The front base cover of a guide robot needs something to be held down by. The cover is 3 mm ABS, with a smooth outside that must show no fixings. It stands round a flat steel plate, 4 mm thick. The plate has four 4 mm holes at a radius of 274 mm from the robot's centre, open from below.

Seen from the plate's top face, the cover's inner wall lies at a radius of 290 mm at the plate and 288 mm at 14 mm above it, so it leans slightly inward. The cover half weighs about 0.6 kg and gets knocked by shoes and trolleys. It comes off only for major service. Design the piece that joins cover to plate at each hole; 400 a year.

With no fixing allowed to show, the block is bonded to the inside of the cover and screwed from below through the plate. ABS suits that, since it bonds well to an ABS cover. Printing gives the curved, leaning back face without a mould.

The block is 24 mm wide, 14 mm high and about 24 mm long. Its back face follows the cover's inner wall, so the glue line stays thin over some 24 × 14 = 336 mm². It prints standing on its flat foot. The back leans inward as it rises, so nothing needs support.

A 2.8 mm pilot hole, 12 mm deep, takes a 3.5 mm thread-forming screw. That saves an insert, and a joint that is rarely opened does not need one. The hole stops 2 mm below the top. There is 6.6 mm of plastic between it and the inner end, and more towards the cover.

CAD program (CadQuery, mm):

```python
"""Cover block, standing on its foot.

The origin is the mouth of the screw hole, on the plate's top face and 274 from the robot's centre; x points out to the cover.
COVER_BLOCK_H counts from the plate's top face; the other heights among the constants, and those given to on_drum and drum, count from the floor.
"""

import math
import cadquery as cq

PILOT = {2.9: 2.3, 3.5: 2.8}  # for thread-forming screws
WALL = 3
BASE_PROFILE = ((294, 55), (281, 146), (264, 224))  # radius and height of one arc
BASE_Z = 55
SLOT_TOP = 188
COVER_BLOCK_R = 274
COVER_BLOCK_H = 14
BLOCK_W = 24
PLATE_Z = 61
PLATE_T = 4
PLATE_TOP = PLATE_Z + PLATE_T


def on_drum(z, inset=0):
    """The radius and height of the point on the side of the base at height z."""
    arc = cq.Edge.makeThreePointArc(*[cq.Vector(0, *point) for point in BASE_PROFILE])
    center = arc.arcCenter()
    rise = z - center.z
    return center.y + math.sqrt((arc.radius() - inset) ** 2 - rise ** 2), z


def drum(inset, low, high):
    """The round body whose side the cover follows; inset: so far inside the cover's outer face."""
    top = high - inset
    flank = [on_drum(z, inset) for z in (low, (low + top) / 2, top)]
    return (
        cq.Workplane("YZ")
        .moveTo(*flank[0])
        .threePointArc(flank[1], flank[2])
        .lineTo(0, top)
        .lineTo(0, low)
        .close()
        .revolve(360, (0, 0, 0), (0, 1, 0))
    )


block = (
    cq.Workplane("XY")
    .box(40, BLOCK_W, COVER_BLOCK_H, centered=(True, True, False))
    .translate((12, 0, 0))
    .intersect(drum(WALL, BASE_Z, SLOT_TOP).translate((-COVER_BLOCK_R, 0, -PLATE_TOP)))
    .cut(cq.Workplane("XY").circle(PILOT[3.5] / 2).extrude(12))
)

result = block
```
